Users of a 40 A circuit breaker read the state of its contacts from a coloured flag behind the front wall, and this part is the clear pane that closes the opening in front of it. The opening is 3.5 wide and 6 long in a wall 1.5 thick; the case is split across the middle of the 6 mm length, so the pane is laid into one half along that direction and shut in by the other, and afterwards a finger must not be able to push it in or pull it out. The flag sweeps a radius of 9.4 about an axis 12.5 behind the wall's outer face and 4.35 to one side of the opening's middle, the inside runs warm and sees arcs, and 2,000,000 panes are needed a year.

The pane has to be clear, stay put under a finger and live in a case with arcs, so it is injection-moulded in flame-retardant polycarbonate.

Its section is an H. A 3.4 wide middle fills the 3.5 opening, and a 1.6 groove on each side takes the 1.5 wall. The lips are 1 thick and overlap the wall by 1 both outside and inside, so the pane can move neither way and needs no glue or snap hook. The grooves run along the direction in which it is laid in, which is also the direction in which the mould opens, so no side core is needed. Draft of 0.5° runs both ways from the middle.

A length of 5.8 leaves 0.2 in the 6 mm opening when the case shuts. The inner lips stand about 1 into the case. Their nearest corner is 10.1 from the flag's axis, which leaves 0.7 to the flag.

The part in CadQuery (millimetres):

```python
"""Window. A clear pane in front of the flag; its lips straddle the front wall.

The wall's outer face is at x = -64, with the inside of the case towards +x. The opening's middle is at y = 5.15
and the flag's axis at x = -51.5, y = 0.8. z = 0 is the middle of the pane's length.
"""

import cadquery as cq

FRONT = -64
WALL = 1.5
DRAFT = 0.5
PLAY = 0.2
WINDOW, WINDOW_H, WINDOW_LIP = (3.4, 6.9), 6, 1


def prism(x0, x1, y0, y1, height, taper=DRAFT):
    """A rectangle extruded up from z = 0, narrowing by the draft."""
    return (
        cq.Workplane("XY")
        .center((x0 + x1) / 2, (y0 + y1) / 2)
        .rect(x1 - x0, y1 - y0)
        .extrude(height, taper=taper)
    )


(y0, y1), lip, outside, inside = WINDOW, WINDOW_LIP, FRONT - 0.05, FRONT + WALL + 0.05
height = (WINDOW_H - PLAY) / 2

# The pane runs into the middle of both lips
pane = prism(outside - lip / 2, inside + lip / 2, y0 + 0.05, y1 - 0.05, height)
outer_lip = prism(outside - lip, outside, y0 - lip, y1 + lip, height)
inner_lip = prism(inside, inside + lip, y0 - lip, y1 + lip, height)

result = pane.union(outer_lip).union(inner_lip).mirror("XY", union=True)
```
